This part hangs the keyboard under the monitor of a floor-standing deposition machine. It lies between the monitor arm's plate, 115 mm square with 4.5 mm holes, and the monitor's back with its M4 threads; both use a 100 mm square. From the middle of that square, the monitor's lower edge is 94 mm down, and the sockets on its back begin 121 mm to one side.

The keyboard measures 270 × 178 × 16 mm and weighs 0.5 kg. Two M4 threads lie under the middle of its depth, 160 mm apart, and its lead leaves at the rear. In use the monitor leans back 10°. The keyboard should then fall 20 to 25° toward a standing operator and stay at least 50 mm below the monitor. A hand may lean on the front edge with 50 N. Dry room, wiped often. We need 25 a year.

One strip of 3 mm 5052-H32 aluminium is laser-cut and folded twice into hanger, slope and lip.

- **Slope:** it falls 33° from square to the monitor, so 23° when the monitor leans back 10°. The fold lies 149 mm down, which leaves over 50 mm between monitor and keyboard.
- **Length:** 205 mm holds the 178 mm keyboard with 17 mm behind it for the lead and 4.5 mm before the lip.
- **Width:** 215 mm ends 14 mm short of the sockets on the monitor's back. The keyboard may overhang, as its screws are only 160 mm apart.
- **Thickness:** with the monitor leaning back, the front edge stands 205 mm out from the lower edge of the arm's plate, which backs only 115 mm of the hanger's width. There 50 N gives about 50 × 205 / (115 × 3² / 6) = 59 MPa, and 5052-H32 yields at about 160 MPa. Sheet of 2 mm would sag 3.4 times as far under the hands.

The lip stiffens the front edge. Hands touch the edges, so they are broken 0.3 mm by hand before folding; then the tray is powder-coated. The lip's two upper corners stand where the wrists pass. Square ones would dig in even with their edges broken, so they are cut with a radius of 5 mm.

CAD program (CadQuery, mm):

```python
"""Keyboard tray. Hangs between the VESA 100 plate and the monitor.

The origin is on the arm's tilt axis, 22 mm behind the hanger and level with the middle
of the 100 mm square; z runs up the monitor's back, and -y points to the operator.
"""

from math import cos, radians, sin
import cadquery as cq

Z = cq.Vector(0, 0, 1)
SIDES = (-1, 1)
CLEAR = {3: 3.4, 4: 4.5, 5: 5.5, 6: 6.6, 8: 9, 10: 11}
VESA = 100
VESA_OUT = 22
TRAY_T, TRAY_W, TRAY_DROP, TRAY_L, TRAY_SLOPE = 3, 215, 149, 205, 33
KEYBOARD_ALONG = 110
KEYBOARD_SCREW_X = (-80, 80)
LIP_R = 5  # on the lip's upper corners, where the wrists pass


def polar(r, angle, z=0):
    return cq.Vector(r * cos(radians(angle)), r * sin(radians(angle)), z)


def fold(line, thickness, plane, width):
    """Sheet bent along a middle line, with inside radii of one thickness."""
    points = [cq.Vector(point) for point in line]
    ways = [(b - a).normalized() for a, b in zip(points, points[1:])]
    normals = [Z.cross(way) for way in ways]
    mitres = [
        normals[0],
        *((a + b) * (1 / (1 + a.dot(b))) for a, b in zip(normals, normals[1:])),
        normals[-1],
    ]
    right, left = (
        [point + mitre * (side * thickness / 2) for point, mitre in zip(points, mitres)]
        for side in SIDES
    )
    section = cq.Workplane(plane)
    sheet = section.polyline(right + left[::-1]).close().extrude(width / 2, both=True)
    for k in range(1, len(points) - 1):
        inner, outer = (left, right) if ways[k - 1].cross(ways[k]).z > 0 else (right, left)
        for corner, radius in ((inner[k], thickness), (outer[k], 2 * thickness)):
            middle = section.plane.toWorldCoords(corner).toTuple()
            sheet = sheet.edges(cq.selectors.NearestToPointSelector(middle)).fillet(radius)
    return sheet


def keyboard_seat():
    """The middle of the keyboard on the tray's slope."""
    bend = cq.Location((0, -VESA_OUT - TRAY_T / 2, -TRAY_DROP), (1, 0, 0), TRAY_SLOPE)
    return cq.Plane(bend * cq.Location((0, -KEYBOARD_ALONG, TRAY_T / 2)))


knee = cq.Vector(-VESA_OUT - TRAY_T / 2, -TRAY_DROP, 0)
toe = knee - polar(TRAY_L, TRAY_SLOPE)
lip_end = toe + polar(16, TRAY_SLOPE + 90)
holder = fold([(knee.x, 60, 0), knee, toe, lip_end], TRAY_T, "YZ", TRAY_W)
for side in SIDES:
    corner = (side * TRAY_W / 2, lip_end.x, lip_end.y)
    holder = holder.edges(cq.selectors.NearestToPointSelector(corner)).fillet(LIP_R)

vesa_holes = (
    cq.Workplane("XZ", origin=(0, -VESA_OUT, 0))
    .rarray(VESA, VESA, 2, 2)
    .circle(CLEAR[4] / 2)
    .extrude(TRAY_T)
)
keyboard_holes = (
    cq.Workplane(keyboard_seat())
    .pushPoints([(x, 0) for x in KEYBOARD_SCREW_X])
    .circle(CLEAR[4] / 2)
    .extrude(3 * TRAY_T / 2, both=True)
)

result = holder.cut(vesa_holes).cut(keyboard_holes)
```
